High on each flank of a vehicle a camera, 110 mm wide, 28 across and 25 deep, looks down and 15° outward, and this piece shields its front and ends without shading the lens. From the wall's face and the roof's level, the centre of the camera's back is 17.5 mm out and 33 down; a bracket holds it, whose 1.5 mm top plate lies at roof level and widens from 107.6 mm at 28.5 out to 117.4 mm at 4 out, and this piece is joined round that plate. Aisles leave 90 mm beside the wall; 300 are needed a year.

The bracket already closes the top, so I need only three walls: a front and two ends, open below and towards the wall. They are one strip of 1.5 mm 5052, laser-cut and bent twice, then TIG welded round the bracket's top plate, sanded and coated with it.

The front slopes from 30 mm out at the top to 42 at the lower edge, close to the camera's own tilt, which keeps about 3 to 4 mm free in front of it. The ends spread towards the wall, to 141 mm across at the bottom, following the top plate's shape.

The pod is 52 high. The camera's face then ends 1.5 mm below the edge at the front and about 9 mm below it near the wall, so no wall enters the picture. A gap of 0.5 mm to the vehicle's wall should keep the paint from rubbing, but as drawn only the ends' outer faces have it. Their edges are square to the sheet, and because the ends spread, the inner edges come within 0.2 mm of the wall, which bending and welding can use up. Before the part is made, the ends must be cut 0.3 mm shorter at the wall.

The part in CadQuery (millimetres):

```python
"""Camera pod. y points out of the wall, z = 0 is the pod's lower edge."""

import cadquery as cq

WIDTH = 820
SKIN, SEAM = 1.5, 0.5  # sheet, which is also its inside bend radius; gap from the vehicle's wall to the ends' outer faces
POD_TOP = (55, 30)
POD_BOTTOM = (62, 42)
POD_FLARE = 0.2
POD_H = 52
X = cq.Vector(1, 0, 0)
Y = cq.Vector(0, 1, 0)

corners = [cq.Vector(s * half, deep, z) for s in (-1, 1) for (half, deep), z in ((POD_BOTTOM, 0), (POD_TOP, POD_H))]
pod = (
    cq.Workplane("XY")
    .box(2 * WIDTH, WIDTH - SEAM, POD_H, centered=(True, False, False))
    .translate((0, SEAM, 0))
)
for a, b, way in (
    (*corners[:2], cq.Vector(POD_FLARE, 1, 0)),
    (*corners[:2], X),
    (*corners[2:], cq.Vector(POD_FLARE, -1, 0)),
):
    normal = (b - a).cross(way)
    inward = normal * normal.dot(Y * 10 - a)
    half_space = cq.Workplane(cq.Plane(a, b - a, inward)).rect(4 * WIDTH, 4 * WIDTH).extrude(4 * WIDTH)
    pod = pod.intersect(half_space)

pod = pod.edges(cq.selectors.BoxSelector((-WIDTH, POD_TOP[1], 1), (WIDTH, WIDTH, POD_H - 1))).fillet(2 * SKIN)
walls = [f.thicken(-SKIN) for f in pod.faces().vals() if f.normalAt().y > 0.1]

result = cq.Workplane(obj=walls[0].fuse(*walls[1:]).clean())
```
